The ball-shaped head of a monitoring robot is closed by two halves glued at the middle plane; this is the left one, 1,500 a year, in UL 94 V-0 plastic. From the neck axis and the top of the head's base plate, its two thread-forming screws, 2.9 mm with 5.5 mm heads, stand 26.5 to the left and 52 behind, and 32.5 to the left and level with the axis. A 141 mm collar that turns with the head lies just below the plate. The camera's lens is 68 in front and 70.5 up, and sees 31° to each side and 44° up and down through a 2 mm visor glued inside the shell. A snap-on crown covers the opening through which the screws are driven; its arms hook in 33 to the left, 18 in front and 23 behind, 120.5 up. A lamp bracket's 1.6 mm tab, 36 wide, needs holding at the chin. Nothing may pass 115 from the axis as the head turns, and a one-sided lift by the head pulls up to 63 N on one screw.

Split at the middle plane, a ball can be drawn straight to the side, so each half is one injection moulding in V-0 ABS with a 2.5 mm wall. The head is 219 mm wide and 192 deep, and its widest point stays 109 from the axis.

Every opening is shaped to leave the mould in that one direction. The visor window's edges all face left, while the flanks of the small pry slot behind the crown face the middle plane.

Two feet, 10 mm wide and 2.5 thick, stand on the base plate. At 63 N, 6 mm from the screw, a foot bends at 63 × 6 / (10 × 2.5² / 6) = 36 MPa. That is close to the 40 or so that ABS bears, so a lifting test must confirm it. The gusset beyond starts 10 mm above the plate. At 10 mm from the screw, foot and gusset form a T with a second moment of 320 mm⁴, and its top edge, 8.2 mm from the neutral line, bears 63 × 10 × 8.2 / 320 = 16 MPa. A gusset that started only 4 mm high would bear 63 × 10 × 3.8 / 41 = 58 MPa at the same place, more than ABS does. Their screw holes are open slots toward the middle, so they too can be moulded without a slide.

Inside, ribs with lead-ins guide the visor's edge, two forks take the lamp bracket's tab, and two sloped catches hold the crown. A 2 mm tongue along the seam aligns the halves for gluing.

The model, in build123d:

```python
"""Left head shell. The neck axis is x = y = 0, left is +x and the front is -y; the top of the head's base plate is at z = 369.5."""

import math
from functools import cache
from build123d import *

DRAFT = math.tan(math.radians(0.6))  # ribs, bosses and bores, a side
FAR = 400  # beyond every piece
SHUT_OFF = math.tan(math.radians(3.5))  # where steel shuts on steel
RIB, RIB_PLAY = 1.2, 0.2  # ribs that locate one moulding in another
CLEAR_M3 = 3.4
THIN_WALL = 2.5  # the shell's wall
HEAD_R, HEAD_WIDE, HEAD_Z = 96, 1.14, 415
HEAD_CHIN = [(48, 359), (62, 361), (73, 365), (81, 371), (90, 383)]
HEAD_PROFILE = HEAD_CHIN + [(HEAD_R * math.cos(math.radians(a)), HEAD_Z + HEAD_R * math.sin(math.radians(a))) for a in range(-10, 91, 10)]
HEAD_LAP = 2  # the halves meet in the middle plane, in a glued lap
WINDOW_EDGE = [[(-74, 472.5), (-64, 475), (-50, 477.5), (-35, 479.5), (-19, 480)], [(-11, 476), (-3, 462), (4, 445), (9, 424)],
               [(5, 415), (-6, 412.3), (-21, 409.5), (-39, 404.5), (-56, 398), (-69, 392.5), (-80, 387.5), (-88, 384.5)]]
VISOR_T = 2
VISOR_GLUE = 0.15
VISOR_EDGE = [(-105, 375), (-38, 401.5), (-12, 409), (7, 412.5), (12, 424), (7, 446), (-9, 482.5), (-105, 474)]  # as (y, z), behind the shells
VISOR_RIBS = [(0, 0.65), (1, 0.6), (6, 0.27)]  # on which stretch of that edge, and how far along it
CROWN_EDGE = [(0, -57), (22, -54), (37, -43), (41, -20), (39, 10), (38, 38), (35, 60), (22, 75), (0, 79)]  # from above, as (x, y)
CROWN_LAP = 3
HOOK_X = 33
HOOK_YS = (-18, 23)
HOOK_Z = 490
BARB = 1
PRY_W, PRY_GAP = 10, 1.5  # a slot for a blade behind the crown
COLLAR_Z = 356
COLLAR_WAIST = 70.5
COLLAR_TOP = 368
HEAD_SCREWS = [(s * x, y) for s in (1, -1) for x, y in ((26.5, 52), (32.5, 0))]  # the head fits one way only
LUG_T, LUG_W = 2.5, 10
YOKE_T = 1.5
PLATE_HALF = 40
PLATE_TOP = COLLAR_TOP + YOKE_T
CHIN_DIP, CHIN_R, CHIN_LEAN = 15.5, 85.8, 2.5  # the hood's tab lies parallel to the chin: the angle below the level and the way from the head's centre, and its lean
HOOD_TAB_W = 36
HOOD_TAB_T = 1.6
HOOD_FORKS = (10, 15)
HOOD_GRIP = 7
CHIN = Pos(0, 0, HEAD_Z) * Rot(90 + CHIN_DIP, 0, 0) * Pos(0, 0, CHIN_R) * Rot(CHIN_LEAN, 0, 0)


def side_plane(x):
    """The plane at x: sketches on it use y and z."""
    return Plane.YZ.offset(x)


def beyond(plane):
    """All that lies on the side of a plane to which it points."""
    return Solid.make_box(4 * FAR, 4 * FAR, 2 * FAR, plane).translate(-(plane.x_dir + plane.y_dir) * 2 * FAR)


@cache
def meridian(points, inset, count=400, tangents=None):
    """Points (r, z) along a smooth profile, set in by inset."""
    curve = Edge.make_spline([(r, z, 0) for r, z in points], tangents and [Vector(t) for t in tangents], scale=False)
    spots = [(curve.position_at(k / count), curve.tangent_at(k / count)) for k in range(count + 1)]
    return [(p.X - inset * t.Y, p.Y + inset * t.X) for p, t in spots]


def head_line(inset, count=400):
    return meridian(tuple(HEAD_PROFILE), inset, count, ((1, 0.1, 0), (-1, 0, 0)))


@cache
def head_form(inset, turn=0):
    """The head, up to a small flat under the crown: a loft through a left and a right half ellipse (turned by 90: a front and a rear one)."""
    rings = []
    for r, z in head_line(inset, 20)[:-1]:
        corners = [Vector(x * r, y * r, z).rotate(Axis.Z, turn) for x, y in ((0, -1), (2, -1), (2, 1), (0, 1))]
        rings.append(Wire([Edge.make_bezier(*[(s * HEAD_WIDE * p.X, s * p.Y, z) for p in corners], weights=[3, 1, 1, 3]) for s in (1, -1)]))
    return Solid.make_loft(rings)


def head_side(y, z, inset=0):
    """The point of the head's left side at y and z."""
    r = min(head_line(inset), key=lambda p: abs(p[1] - z))[0]
    return Vector(HEAD_WIDE * math.sqrt(max(r * r - y * y, 0)), y, z)


def head_top(x, y):
    """The point of the head's top at x and y."""
    r = math.hypot(x / HEAD_WIDE, y)
    return Vector(x, y, min((p for p in head_line(0) if p[1] > HEAD_Z), key=lambda p: abs(p[0] - r))[1])


def cone(apex, points, way, near, far):
    """The cone from apex through a closed smooth edge, between two depths along way: it cuts a shell square to its surface."""
    apex, way = Vector(apex), Vector(way)
    steps = [math.sqrt((b - a).length) for a, b in zip(points, points[1:] + points[:1])]
    spots = [sum(steps[:k]) for k in range(len(steps) + 1)]
    edge = Edge.make_spline(points, periodic=True, parameters=spots)
    fine = [t for a, b in zip(spots, spots[1:]) for t in (a, (a + b) / 2)]
    rays = [(p - apex) / (p - apex).dot(way) for p in (Vector(edge.geom_adaptor().Value(t)) for t in fine)]
    return Solid.make_loft([Wire([Edge.make_spline([apex + ray * depth for ray in rays], periodic=True, parameters=fine + spots[-1:])]) for depth in (near, far)], ruled=True)


def both_sides(points):
    """An edge of the left side and its mirror image, as one closed run."""
    return points + [Vector(-p.X, p.Y, p.Z) for p in points[::-1] if abs(p.X) > 1e-6]


def pin(at, way, d, length):
    return Solid.make_cylinder(d / 2, length, Plane(at, z_dir=way))


def wedge(first, second):
    """The flat-faced solid between two polygons."""
    sides = [(first[k - 1], first[k], second[k], second[k - 1]) for k in range(len(first))]
    return Solid(Shell([Face(Wire.make_polygon(corners)) for corners in (first, second, *sides)])).fix()


def rib(outline, plane, thickness):
    """A rib about plane, as thick as given where the outline's x is 0, and thicker by the draft along x."""
    return wedge(*([plane.from_local_coords((u, v, side * (thickness / 2 + u * DRAFT))) for u, v in outline] for side in (1, -1)))


def window_points():
    """The window's edge, all round."""
    points = [head_side(y, z) for run in WINDOW_EDGE for y, z in run]
    brow, chin = (Vector(0, -min(head_line(0), key=lambda p: abs(p[1] - z))[0], z) for z in (points[0].Z - 1, points[-1].Z - 0.5))
    return both_sides([brow, *points, chin])


@cache
def visor_window():
    """Cuts the left half: its faces all look to the left."""
    points = [p for p in window_points() if p.X > -58]
    return cone((-110, -14, 432), points[-1:] + points[:-1], (1, 0, 0), 100, 240)


def crown_points(inset=0):
    run = both_sides([head_top(x, y) for x, y in CROWN_EDGE])
    normals = [(p - Vector(0, 0, HEAD_Z)).normalized() for p in run]
    return [p + n.cross(b - a).normalized() * inset for a, p, b, n in zip(run[-1:] + run, run, run[1:] + run[:1], normals)]


def visor_ribs():
    """Ribs with a lead-in, between which the visor's edge slides home."""
    ribs = []
    for k, share in VISOR_RIBS:
        a, b = Vector(0, *VISOR_EDGE[k]), Vector(0, *VISOR_EDGE[k + 1])
        at = a + (b - a) * share
        tip = head_side(at.Y, at.Z, THIN_WALL + VISOR_GLUE + VISOR_T) - Vector(4, 0, 0)
        ribs.append(rib([(0, 4), (0, 1.7), (3, RIB_PLAY), (25, RIB_PLAY - 22 * DRAFT), (25, 7)], Plane(tip, x_dir=(1, 0, 0), z_dir=b - a), RIB))
    return ribs


def hood_forks():
    """Two forks that take the end of the lamp hood's tab; the upper bears behind it, the lower before it."""
    forks, floor = [], HOOD_GRIP + 0.3
    for drop, back, front in zip(HOOD_FORKS, (-HOOD_TAB_T, -HOOD_TAB_T - RIB_PLAY), (RIB_PLAY, 0)):
        outline = [(0, back - 4), (0, back - 2), (3, back - 0.045), (floor, back), (floor, front), (3, front + 0.045), (0, front + 0.6), (0, 12), (45, 12), (45, back - 6)]
        forks.append(rib(outline, Plane(CHIN * Pos(HOOD_TAB_W / 2 - HOOD_GRIP, -drop, 0) * Rot(90, 0, 0)), RIB))
    return forks


def pry_slot():
    """It runs from the crown's opening to just behind the crown."""
    edge = head_top(*CROWN_EDGE[-1])
    plane = Plane(edge, x_dir=(1, 0, 0), z_dir=edge - Vector(0, 0, HEAD_Z))
    return wedge(*([plane.from_local_coords((x, v, w)) for v, w in ((-2 * CROWN_LAP - g, -6 - g), (PRY_GAP + g, -6 - g), (PRY_GAP + g, 2 + g), (-2 * CROWN_LAP - g, 2 + g))]
                   for x in (PRY_W / 2, -PRY_W / 2) for g in [(PRY_W / 2 - x) * SHUT_OFF]))


@cache
def head_hollow():
    """The inside of the left half, with two forked feet that stand on the head plate and two catches for the crown."""
    fittings = visor_ribs() + hood_forks()
    for x, y in HEAD_SCREWS[:2]:
        ends = [[(at, y + s * (LUG_W / 2 + (at - x) * DRAFT), z) for s, z in ((-1, low), (1, low), (1, high), (-1, high))]
                for at in (x - 3.5, x + 80) for low, high in [(PLATE_TOP - (at - PLATE_HALF) * DRAFT, PLATE_TOP + LUG_T + (at - x) * DRAFT)]]
        gusset = rib([(0, 1), (0, 10), (70, 30), (70, 1)], Plane((x + 6, y, PLATE_TOP), x_dir=(1, 0, 0), z_dir=(0, -1, 0)), 1.2)  # high from its start, where a low one would break
        fork = pin((x, y, COLLAR_Z), (0, 0, 1), CLEAR_M3, 20) + rib([(0, 0), (5, 0), (5, 20), (0, 20)], Plane((x, y, COLLAR_Z), x_dir=(-1, 0, 0), z_dir=(0, 1, 0)), CLEAR_M3)
        fittings.append(wedge(*ends) + gusset - fork)
    catch = [(0, 0), (0, 3), (BARB + 0.4, 5), (5, 14), (45, 15), (45, -0.5)]
    fittings += [rib(catch, Plane((HOOK_X - BARB, y, HOOK_Z), x_dir=(1, 0, 0), z_dir=(0, -1, 0)), 1.5) for y in HOOK_YS]
    openings = [cone((0, 10, 380), crown_points(CROWN_LAP), (0, 0, 1), 70, 170), pry_slot(), pin((0, 0, COLLAR_Z - 40), (0, 0, 1), 2 * COLLAR_WAIST + 0.5, 60)]
    return head_form(THIN_WALL) + openings, fittings


def head_room(tongue):
    """All that the left half leaves free; the lap at the seam is a tongue, or the rebate for it."""
    right = beyond(side_plane(0).reverse())
    if tongue:
        seam = [right - (head_form(THIN_WALL / 2 + 0.05) & beyond(side_plane(-HEAD_LAP)))]
    else:
        seam = [right, head_form(THIN_WALL / 2 - 0.05) & beyond(side_plane(HEAD_LAP + 0.1).reverse())]
    hollow, fittings = head_hollow()
    return [*seam, hollow - fittings]


tongue = True

with BuildPart() as half:
    add(head_form(0))
    for room in head_room(tongue)[::-1]:
        add(room, mode=Mode.SUBTRACT)
    add(visor_window(), mode=Mode.SUBTRACT)

result = half.part
```
